A film coating line stands in four cabinets, each on its own rectangular base. This is the long side member of the 1530 x 900 mm base.

- Heights are from the floor, lengths from the base's outside corner.
- It is 1530 long outside. At each end it meets a 50 mm square member at right angles, flush outside.
- Its top lies at 160. At 110 it rests on a foot plate under each corner; the feet stand 65 in from its ends.
- A 50 mm square cross member meets its inner face at mid-length and brings down 2.7 kN, from a machine of 3.8 t.
- A deck plate rests on its top, starting 36 from the outer face.
- An aluminium sill 30 wide lies along the top's outer edge. Its two M6 screws stand 250 from the ends and 15 from the outer face.
- It stands in a laboratory.
- 12 a year.

The load comes down midway between feet that stand 1400 mm apart, so the beam is sized for bending: 2700 N x 1400 / 4 = 945 N m.

I chose S235 box tube, 50 x 50 x 4. Its section modulus is about 10,000 mm³, which gives 95 N/mm² against a yield of 235. The 50 mm height also fills the space between the foot plates and the deck.

Both ends are sawn at 45°, so the beam is 1530 long outside and 1430 inside. Mitred to the end members and welded, the tubes close each other and need no caps.

The sill's two screws go into the top wall only. Its 4 mm holds four turns of M6 thread, enough to hold down a rail. The welded tubes shut in air, which would blow out through the last weld, so a 3 mm vent is drilled at each screw's place beforehand. After welding the vents are milled out to 5 mm, measured from the base's corners, and tapped, so that weld distortion cannot shift the holes.

Sawing stock tube needs no tooling, which suits 12 a year.

CAD program (OpenSCAD, mm):

```openscad
// Base beam 1530. Mitred at both ends; the long side faces -y.
// The origin is the middle of the tube: 765 from the base's outside corner,
// 25 from the outer face and 135 above the floor; z is up.

$fn = 96;

TUBE = 50;
TUBE_WALL = 4;
PROFILE = 30;
HALF = PROFILE / 2;
SILL_SCREW_IN = 250;
SILL_SCREW_D = 6;

length = 1530;
end = length / 2;
side = TUBE / 2;
eps = 0.1;

module oblong(width, height, radius) {
    offset(r = radius)
        square([width - 2 * radius, height - 2 * radius], center = true);
}

module box_section() {
    difference() {
        oblong(TUBE, TUBE, TUBE_WALL + 1);
        oblong(TUBE - 2 * TUBE_WALL, TUBE - 2 * TUBE_WALL, 1);
    }
}

difference() {
    intersection() {
        rotate([90, 0, 90])
            linear_extrude(height = length + 2, center = true)
                box_section();

        // 45 degree mitres
        linear_extrude(height = 2 * TUBE, center = true)
            polygon([
                [-end - 1, -side - 1],
                [end + 1, -side - 1],
                [end - TUBE - 1, side + 1],
                [TUBE + 1 - end, side + 1]
            ]);
    }

    // sill screws, through the top wall only
    for (s = [-1, 1])
        translate([s * (end - SILL_SCREW_IN), HALF - side, 0])
            cylinder(d = SILL_SCREW_D, h = side + eps);
}
```
